- Closes the front of a small cord-climbing toy and gives it a bull's face. 20,000 a year, for indoor use.
- Datum: the middle of the bottom edge, level with the body's underside.
- Two side walls, 2.5 mm thick, have front tabs 10 mm long, centred 11.45 mm each side at heights 20 and 54.5 mm. The child pushes the face on by hand and pulls it off to reach the wiring. Wood thickness varies by batch.
- A gear 26 mm across and 1.5 mm thick turns in the middle plane at height 49.5 mm, its axis 5 mm behind the face's back. It wanders 0.3 mm each way and should show as the nose.
- Two 1.4 mm leads enter at the foot, above a floor 2.5 mm thick.
- Crank pin heads sweep past 18 mm from the middle, at heights 37 to 62 mm. Arms pass overhead from 85 mm up.

The face carries little load but must grip four tabs and miss everything that turns. Laser-cut 2.5 mm plywood gives outline, features and joints in one cut.

Each slot is 9.92 mm long for its 10 mm tab, so it grips by the ends in any sheet up to 2.6 mm thick. Across, it is 2.6 mm wide with four nibs 2.42 mm apart, which a thick tab crushes. A tab over 2.6 mm binds along the slot's whole length, so each batch of wall sheets is gauged and thicker ones are kept out.

At the face's back the gear is 24 mm high, so the nose slot is 28 mm. Its 2.7 mm width leaves 0.3 mm beside the gear at either end of its wander. The rim stands 5.5 mm proud.

The cheeks are widest at 16.6 mm from the middle, 1.4 mm inside the pin heads. The horns spread above the cranks and end at 83.5 mm, under the arms. An arch 5.6 mm wide and 5 mm high lets both leads in side by side above the floor. Eyes, nostrils and mouth are cut through.

CAD program (CadQuery, mm):

```python
"""Front face."""

import math

import cadquery as cq

SIDES = (-1, 1)                 # left, right
PLY = 2.5
GRIP = 0.08                     # a slot grips its tab by the ends, which are cut to size whatever the sheet's thickness
SLOT_EASE, NIB_R = 0.1, 1       # across the sheet it is easy, but for four nibs that a thick tab crushes
LONG_TAB = 10
INSIDE_W = 20.4                 # between the walls, for a 130 motor
WALL_X = (INSIDE_W + PLY) / 2
FACE_TABS = (20, 54.5)
CRANK_H = 49.5
FACE_W, FACE_R = 33, 5
SHOULDER_H, SHOULDER, WAIST = 33, (15.6, 38), (13.1, 42.3)
CHEEK, TEMPLE = (16.6, 53.5), (14.6, 63)
HORN_BELLY, HORN_TIP, HORN_FLAT = (18.9, 76.5), (17.2, 83.5), 1.2
HORN_ROOT, BROW, PARTING_H = (12.6, 71.6), (4.1, 74.1), 70
HORN_ROOT_R, BROW_R = 2.5, 1
ARCH_W, ARCH_H, ARCH_R = 5.6, 5, 1
EYE, EYE_D = (7.9, 65), 2.2
NOSTRIL, NOSTRIL_W, NOSTRIL_L = (6.1, 42.2), 2, 5.2
MOUTH_CORNER, MOUTH_R, LIP_UPPER, LIP_LOWER = (13.6, 35.1), 0.15, 33, 31.1
NOSE_W, NOSE_L = 2.7, 28


def corners(body, *points):
    """The upright edges of a body that lie at these points."""
    return body.newObject(
        [body.edges(cq.selectors.NearestToPointSelector((*p, PLY / 2))).val() for p in points]
    )


def both(*points):
    """The points and their mirror images about the Y axis."""
    return [(side * x, y) for x, y in points for side in SIDES]


def slot(length):
    """The slot, along Y, for a tab of this length."""
    return (
        cq.Sketch()
        .rect(PLY + SLOT_EASE, length - GRIP)
        .rarray(PLY - GRIP + 2 * NIB_R, length / 2, 2, 2)
        .circle(NIB_R, mode="s")
        .reset()
    )


def nostril():
    bottom, top = (0, -NOSTRIL_L / 2), (0, NOSTRIL_L / 2)
    return (
        cq.Sketch()
        .arc(bottom, (NOSTRIL_W / 2, 0), top)
        .arc(top, (-NOSTRIL_W / 2, 0), bottom)
        .assemble()
        .vertices()
        .fillet(NOSTRIL_W / 4)
        .reset()
    )


def mouth():
    left, right = both(MOUTH_CORNER)
    return (
        cq.Sketch()
        .arc(left, (0, LIP_LOWER), right)
        .arc(right, (0, LIP_UPPER), left)
        .assemble()
        .vertices()
        .fillet(MOUTH_R)
        .reset()
    )


def horned_face():
    """The horned face, with eyes, nostrils, mouth, lead arch and four slots."""
    horn_out, horn_in = (HORN_TIP[0] + HORN_FLAT / 2, HORN_TIP[1]), (HORN_TIP[0] - HORN_FLAT / 2, HORN_TIP[1])
    bend = BROW[0] * math.sqrt(0.5)     # the parting is a quarter circle from the middle to the brow
    face = (
        cq.Workplane("XY")
        .lineTo(FACE_W / 2, 0)
        .lineTo(FACE_W / 2, SHOULDER_H)
        .threePointArc(SHOULDER, WAIST)
        .threePointArc(CHEEK, TEMPLE)
        .threePointArc(HORN_BELLY, horn_out)
        .lineTo(*horn_in)
        .lineTo(*HORN_ROOT)
        .lineTo(*BROW)
        .threePointArc((bend, BROW[1] - bend), (0, PARTING_H))
        .close()
        .extrude(PLY)
    )
    face = corners(face, (FACE_W / 2, 0)).fillet(FACE_R)
    face = corners(face, HORN_ROOT).fillet(HORN_ROOT_R)
    face = corners(face, BROW).fillet(BROW_R)
    face = face.mirror("YZ", union=True)

    face = face.cut(cq.Workplane("XY").slot2D(2 * ARCH_H, ARCH_W, 90).extrude(PLY))
    face = corners(face, *both((ARCH_W / 2, 0))).fillet(ARCH_R)

    eyes = cq.Workplane("XY").pushPoints(both(EYE)).circle(EYE_D / 2).extrude(PLY)
    nostrils = cq.Workplane("XY").pushPoints(both(NOSTRIL)).placeSketch(nostril()).extrude(PLY)
    lips = cq.Workplane("XY").placeSketch(mouth()).extrude(PLY)
    slots = (
        cq.Workplane("XY")
        .pushPoints(both(*[(WALL_X, h) for h in FACE_TABS]))
        .placeSketch(slot(LONG_TAB))
        .extrude(PLY)
    )
    return face.cut(eyes).cut(nostrils).cut(lips).cut(slots)


# the worm wheel's rim stands out as the nose
nose = cq.Workplane("XY").center(0, CRANK_H).rect(NOSE_W, NOSE_L).extrude(PLY)

result = horned_face().cut(nose)
```
